- Visible cover for a wall light's base; hides an iron weight and wiring. Polished brass look.
- Datum: wall plane, and the base's axis. The hanging loop is at 12 o'clock.
- Stem's foot: touches over 33 mm across, 35 mm from the wall. An iron hub, 32 mm across, clamps it from behind.
- Through the centre: a 10 mm tube, and a 2.5 mm pin 11.2 mm toward the loop.
- Weight to clear: 142 mm across at 9 mm from the wall, sloping to 86 at 15.5, flat in to 54, then a cone to the hub.
- Backing disc inside the rim: 162 mm across. Rim 1 mm off the wall.
- Loop's tail: 20 mm wide, top 5 mm from the wall, passes under the rim.
- Flex: leaves at 6 o'clock, 33.5 mm from the axis; grommet for a 7.5 mm hole.
- No hanging load. Indoors.
- 1,000 a year; no press tools.

The shell is a skin that is only clamped at its centre, so 0.8 mm brass C260 is enough. At 1,000 a year it is spun over a mandrel, then trimmed, drilled and polished.

Spinning sets the form. The radius only grows from centre to rim, so nothing is undercut, and the outer corners are rounded to 2.4 mm, three thicknesses. Two steps, each 3.4 mm high, break up the shallow dome and stiffen it. The outside is 165 mm, which leaves 0.7 mm round the backing disc.

The flat top reaches just past the foot's seat. The centre hole is 10.5 mm and the pin hole 2.6 mm, so the pin sets the angle only roughly: the play round tube and pin, 0.25 + 0.05 mm over 11.2 mm, lets the shell turn 1.5° either way, about 2 mm at the rim. Centre the notch on the loop's tail before the hub is clamped tight. The notch in the rim is 20.8 mm wide and clears the loop's tail by 0.4 mm on each side and above, which keeps the hanging load off the thin edge. The cord hole leans 23° to follow the slope of the dome.

The model, in OpenSCAD:

```openscad
// Base shell.

$fn = 96;
REV_FN = 180;  // facets around the shell
SAG = 0.02;  // of the facets along the profile's arcs

BASE_R = 82.5;
DOME_H = 35;
SHELL_T = 0.8;
FELT_T = 1;
TUBE_HOLE = 10.5;
PIN_HOLE = 2.6;
FOOT_PIN_R = 11.2;
// corners of the outer line: [r, z, rounding radius]
SHELL = [
    [TUBE_HOLE / 2, DOME_H],
    [18.5, DOME_H, 2.4],
    [31.5, 18, 25],
    [56.8, 17.6, 2.4],
    [57.4, 14.2, 0.8],
    [67, 13.7, 30],
    [74.6, 11.6, 2.4],
    [75.2, 8.2, 0.8],
    [BASE_R, 7, 2.4],
    [BASE_R, FELT_T]
];
CORD_R = 33.5;
CORD_H = 19.9;
CORD_LEAN = 23;
BUSH_D = 7.5;
LOOP_W = 20;
TAIL_T = 4;
TAIL_PLAY = 0.4;
TAIL_TOP = FELT_T + TAIL_T;
NOTCH_W = LOOP_W + 2 * TAIL_PLAY;

function unit(v) = v / norm(v);
function reverse(list) = [for (i = [len(list) - 1 : -1 : 0]) list[i]];

// The points of the arcs that round a line's inner corners, inset to the line's right.
function corner_arcs(corners, inset = 0) = [
    for (i = [1 : len(corners) - 2])
        let (
            before = corners[i - 1],
            corner = [corners[i].x, corners[i].y],
            after = corners[i + 1],
            radius = corners[i][2],
            u = unit(corner - [before.x, before.y]),
            v = unit([after.x, after.y] - corner),
            turn = atan2(u.x * v.y - u.y * v.x, u * v),
            side = turn < 0 ? 1 : -1,  // 1 for a right turn
            reach = radius * tan(abs(turn) / 2),
            center = corner - u * reach + side * radius * [u.y, -u.x],
            first = atan2(side * u.x, -side * u.y),
            steps = ceil(abs(turn) * PI / 180 * sqrt(radius / (8 * SAG)))
        )
        for (k = [0 : steps])
            let (a = first + turn * k / steps)
            center + (radius - side * inset) * [cos(a), sin(a)]
];

module profile() {
    polygon(concat(
        [SHELL[0]],
        corner_arcs(SHELL),
        [[BASE_R, FELT_T], [BASE_R - SHELL_T, FELT_T]],
        reverse(corner_arcs(SHELL, SHELL_T)),
        [[TUBE_HOLE / 2, DOME_H - SHELL_T]]
    ));
}

module cord_entry() {
    translate([0, -CORD_R, CORD_H])
        rotate([CORD_LEAN, 0, 0])
            cylinder(d = BUSH_D, h = BUSH_D, center = true);
}

module pin_hole() {
    translate([0, FOOT_PIN_R, 0])
        cylinder(d = PIN_HOLE, h = DOME_H + 1);
}

// notch for the loop's tail
module notch() {
    translate([-NOTCH_W / 2, BASE_R - 5, 0])
        cube([NOTCH_W, 10, TAIL_TOP + TAIL_PLAY]);
}

difference() {
    rotate_extrude($fn = REV_FN) profile();
    cord_entry();
    pin_hole();
    notch();
}
```
